The front of a robot's screen head: it frames the display and joins it to the rear shell. Datum: the centre of the display's face; z points toward the viewer.

- Display, 520 g: glass 309 × 174 mm, 3 mm thick, to lie flush with the front. Behind it a body of 321 × 188 mm.
- Rear shell: edge 333 × 245 mm with R25 corners, at z −8. Screw seats facing forward at (±125, ±106), z −14, 2 mm thick. The upper two are reached from behind; the robot's canopy blocks the lower two, which are keyholes: the frame hooks in 6 mm high and slides down.
- Camera at (−68, 106): lens 8 mm across, 7.5 mm long; board holes 22 mm apart, level.
- Six microphones in a row, 20 mm apart, centred at (45, 106).
- Load: a 100 N push on the front at (0, 106).
- Wiped daily; no screws visible in front.
- 3,000 a year.

Window, lens hole, sound holes and all fixings fall into one PC-ABS moulding that opens straight front to back, without slides.

The wall is 3 mm, equal to the display's glass, so the glass lies flush in a window of 309.6 × 174.6 mm. The display's wider body laps the frame from behind by about 6 mm, which gives room for adhesive; a push on the glass pulls on that joint.

The rim is 8 mm deep and meets the shell along its whole edge, so the 100 N spreads into the shell's wall. The front edge is rounded R3.5 for wiping.

Four bosses reach back to z −14 and are cored for 3.5 mm thread-forming screws from behind. The lower two screws are set before the frame goes on, with a little over 2 mm left under their heads for the keyholes; the rim has no lip, so it can slide the 6 mm along the shell's edge. Two smaller bosses hold the camera's board at z −8, which leaves its lens 0.5 mm behind the face in an 8.5 mm hole. Six 1.5 mm holes serve the microphones.

CAD program (CadQuery, mm):

```python
"""Screen frame."""

import math
import cadquery as cq

SIDES = (1, -1)  # the viewer's right, left
WALL = 3  # large mouldings
PILOT = {2.2: 1.7, 3.5: 2.7}  # pilot hole for each thread-forming screw
HEAD = (333, 245, 38)
HEAD_R = 25
FRAME_DEPTH = 8
LIT = (309, 174)  # 14 inch, 16:9
HEAD_SCREWS = [(x, y) for y in (106, -106) for x in (125, -125)]
HEAD_BOSS_Z = -14
HEAD_CAMERA_AT, MIC_AT, MIC_PITCH = (-68, 106), (45, 106), 20
MODULE_PITCH, MODULE_STAND = 22, 5  # small camera modules


def tan(degrees):
    return math.tan(math.radians(degrees))


def peg(d, length, draft):
    """A round boss or hole, d across at its start, that widens by draft toward its end."""
    return cq.Solid.makeCone(d / 2, d / 2 + length * tan(draft), length)


def bosses(points, start, end, screw):
    """Cored bosses for thread-forming screws, from their mouths into the wall."""
    length = end - start
    boss = peg(2 * screw + 0.4, length, 1).cut(peg(PILOT[screw] + 0.1, length, -0.5))
    return cq.Workplane("XY", origin=(0, 0, start)).pushPoints(points).eachpoint(boss)


def pad(w, h, r):
    """A sketch of a rounded rectangle."""
    return cq.Sketch().rect(w, h).vertices().fillet(r)


def frame_body(d):
    return (
        cq.Workplane("XY", origin=(0, 0, -FRAME_DEPTH))
        .placeSketch(pad(HEAD[0] - 2 * d, HEAD[1] - 2 * d, HEAD_R - d))
        .extrude(FRAME_DEPTH - d, taper=2)
        .faces(">Z")
        .edges()
        .fillet(3.5 - d)
    )


def make_screen_frame():
    x, y = HEAD_CAMERA_AT
    camera_screws = [(x + s * MODULE_PITCH / 2, y) for s in SIDES]
    window = cq.Workplane("XY").placeSketch(pad(LIT[0] + 0.6, LIT[1] + 0.6, 1)).extrude(-WALL)
    camera = cq.Workplane("XY").center(*HEAD_CAMERA_AT).circle(4.25).extrude(-WALL)
    mics = cq.Workplane("XY").center(*MIC_AT).rarray(MIC_PITCH, 1, 6, 1).circle(0.75).extrude(-WALL)
    return (
        frame_body(0)
        .cut(frame_body(WALL))
        .union(bosses(HEAD_SCREWS, HEAD_BOSS_Z, -1, 3.5))
        .union(bosses(camera_screws, -WALL - MODULE_STAND, -1, 2.2))
        .cut(window)
        .cut(camera)
        .cut(mics)
    )


result = make_screen_frame()
```
